- Keeps a 6 mm toothed belt on a small steel pulley; one at each end of the teeth.
- Datum: the end face of the teeth, z = 0, with z pointing away from them.
- Pulley: 21 mm over the teeth. A 17.5 mm seat stands out from each end, and its edge is swaged over to hold this part.
- The belt's back runs about 0.6 mm above the tooth tips. The belt may wander and must be led back without its edge catching.
- A fixed plate lies at z = 3.1 on the motor's side. Its 30 mm hole must pass over this part when the plate is removed.
- Up to 6,000 rpm, dry, inside a robot arm.
- The maker needs 10,000 a year.

This is a dished washer, so it is stamped from 1 mm DC01 strip and zinc plated. The hole is pierced after the dishing, since forming would stretch it. At 17.55 mm it slips over the seat with 0.05 mm of play, and the swaged edge then clamps it.

The sheet is flat out to about 22 mm, which gives the swage and the tooth ends a square seat. From there it flares outward at 25°. A wandering belt edge meets a slope and slides back, where a straight disc would present a sharp rim.

The outside is 26.4 mm. That stands 2.1 mm above the belt's back and still leaves 1.8 mm all round inside the plate's 30 mm hole. The flared rim ends at z = 1.8, which is 1.3 mm short of the fixed plate.

CAD program (OpenSCAD, mm):

```openscad
// Pulley flange.

$fn = 96;

rim_d = 26.4;
rim_t = 1;
rim_flat_d = 23;
rim_angle = 25;
rim_bend = 1.5;
rim_hole = 17.55;

bend_steps = 8;

// A face of the pulley flange, z above its underside: flat from radius start, then flared out to radius end.
function dish_line(z, start, end) =
    let (
        knee = rim_flat_d / 2 + (rim_t - z) * tan(rim_angle / 2),
        r = rim_bend + rim_t - z,
        bend_x = knee - r * tan(rim_angle / 2)
    )
    concat(
        [[start, z]],
        [for (i = [0 : bend_steps])
            let (a = rim_angle * i / bend_steps)
            [bend_x + r * sin(a), z + r * (1 - cos(a))]],
        [[end, z + (end - knee) * tan(rim_angle)]]
    );

function reversed(points) = [for (i = [len(points) - 1 : -1 : 0]) points[i]];

module flange() {
    rotate_extrude()
        polygon(concat(
            dish_line(0, rim_hole / 2, rim_d / 2),
            reversed(dish_line(rim_t, rim_hole / 2, rim_d / 2))
        ));
}

flange();
```
